We want a cover that hides the hub of a lawn tractor's rear wheel and keeps grass out of the rim. It must go on by hand and come off again for access to the axle. The steel rim ends in a round lip, 235.2 mm across and 3 mm thick. Measured from the lip's outer face, the tyre's side stands 7 mm further out and the axle's end lies 74.5 mm further in. Around the lip the tyre leaves a free circle of 254 mm, down to 11 mm in from that face. The cover sees sun, mud, hosing and knocks from branches, but carries no load. Two per machine make 40,000 a year.

PP suits a part that must snap, shed water and take knocks; the sun calls for a UV-stabilised grade. At this number an injection mould pays.

A skirt about 2 mm thick goes round the rim's lip with 0.1 mm of clearance. A barb inside it reaches 0.6 mm under the lip. To pass, the skirt stretches by 0.6/117.6, or 0.5%, which PP takes repeatedly. A like stretch, 0.7/117 or 0.6%, lets the moulding strip from its core without slides, but only once the skirt is free to move outward: the steel that fills the 1.8 mm gap between the skirt and the cover's edge would hold it. So the mould must eject in two strokes: the middle of the core first carries the moulding 8 mm forward, off that ring of steel, and then the moulding is pushed off the middle. Below the barb the skirt opens out, so that it finds the lip by itself.

The cover is 248.5 mm across and stays 2.7 mm inside the free circle. Its face stands 2.5 mm proud of the lip, so the tyre still projects 4.5 mm beyond it and meets branches first.

The face is dished toward the hub, and five pockets about 5 mm deep stiffen its 2.5 mm wall. They have 3° of draft.

CAD program (FreeCAD, mm):

```python
"""Rear cover. Its z axis is the wheel's and points outward; the lip's outer face lies at z = 2.5."""

import FreeCAD as App
import Part
from FreeCAD import Vector
from math import atan2, cos, pi, radians, sin, tan

REAR_TYRE = (457, 205, 203.2, 352, 30)
COVER_D = (204, 250)
RIM_FLANGE = 16
COVER_BARB = 0.6

Z = Vector(0, 0, 1)


def section(corners):
    """An open line through points (r, z) of a half section."""
    return Part.makePolygon([Vector(x, 0, z) for x, z in corners])


def turned(corners):
    """A half section (r, z) revolved about z."""
    return Part.Face(section(corners + corners[:1])).revolve(Vector(), Z, 360)


# A dish with five pockets and a button, on a skirt whose barb snaps over the rim's lip.
r, lip = COVER_D[1] / 2, REAR_TYRE[2] / 2 + RIM_FLANGE + 0.1


def pocket(w, z):
    """The pocket's rounded outline, grown by w, at height z."""
    flare = atan2(0.2 * r - 0.08 * r, 0.78 * r - 0.4 * r)
    side = pi / 2 + flare  # direction of the upper flank's normal
    near, far = 0.06 * r, 5  # corner radii
    near_x = 0.4 * r + near
    near_y = 0.08 * r + near * tan(flare) - near / cos(flare)
    far_x = 0.78 * r - far
    far_y = 0.2 * r - far * tan(flare) - far / cos(flare)
    arcs = [
        Part.Arc(Part.Circle(Vector(x, y, z), Z, radius + w), start, end)
        for x, y, radius, start, end in [
            (far_x, -far_y, far, -side, 0),
            (far_x, far_y, far, 0, side),
            (near_x, near_y, near, side, pi),
            (near_x, -near_y, near, pi, 2 * pi - side),
        ]
    ]
    edges = []
    for arc, following in zip(arcs, arcs[1:] + arcs[:1]):
        edges += [arc.toShape(), Part.makeLine(arc.EndPoint, following.StartPoint)]
    return Part.Wire(edges)


def cut_pockets(body, w):
    """Cut the five pockets, grown by w, from a body."""
    plain = pocket(w + 0.1, -25)
    far = pocket(w + 0.1 + 35 * tan(radians(3)), 10)
    drafted = Part.makeLoft([plain, far], True, True)
    tool = drafted.cut(
        turned([(0, -30), (0, -22 - w), (25, -22 - w), (0.8 * r, 0.5 - w), (r, 0.5 - w), (r, -30)])
    )
    for k in range(5):
        body = body.cut(tool.rotated(Vector(), Z, 72 * k))
    return body


# The dish meets the flat rim in an arc of radius 30
slope = atan2(5 + 15.7, 0.8 * r - 26)
t = 30 * tan(slope / 2)
arc_start = (0.8 * r - t * cos(slope), 5 - t * sin(slope))
arc_middle = (0.8 * r + t - 30 * sin(slope / 2), 5 - 30 + 30 * cos(slope / 2))
arc_end = (0.8 * r + t, 5)
dish = section([
    (0, -30), (0, -9), (10, -9), (11, -7), (19.5, -7), (21.6, -8.4), (24.6, -15), (26, -15.7), arc_start,
])
bend = Part.Arc(*[Vector(x, 0, z) for x, z in (arc_start, arc_middle, arc_end)]).toShape()
rim = section([arc_end, (r - 3.5, 5), (r - 1.6, 4.2), (r - 0.9, 2.4), (r, -30), (0, -30)])
outer = Part.Face(Part.Wire(dish.Edges + [bend] + rim.Edges)).revolve(Vector(), Z, 360)
outer = cut_pockets(outer, 0)

room = turned([
    (0, -31), (0, -11.5), (12, -11.5), (13, -9.5), (19.4, -9.5), (23.4, -18.9),
    (0.8 * r - 2, 2), (0.8 * r + 2, 2.5), (r - 3.5, 2.5), (r - 3.4, -3), (r + 1, -3), (r + 1, -31),
])
room = cut_pockets(room, 2.5)
room = room.cut(turned([
    (lip, 4), (lip, -0.6), (lip - COVER_BARB - 0.1, -1.4), (lip + 0.4, -5), (lip + 1.8, -5), (lip + 2, 4),
]))

# A moulding: its outer form less the room that the core leaves.
result = outer.cut(room).removeSplitter()
Part.show(result)
```
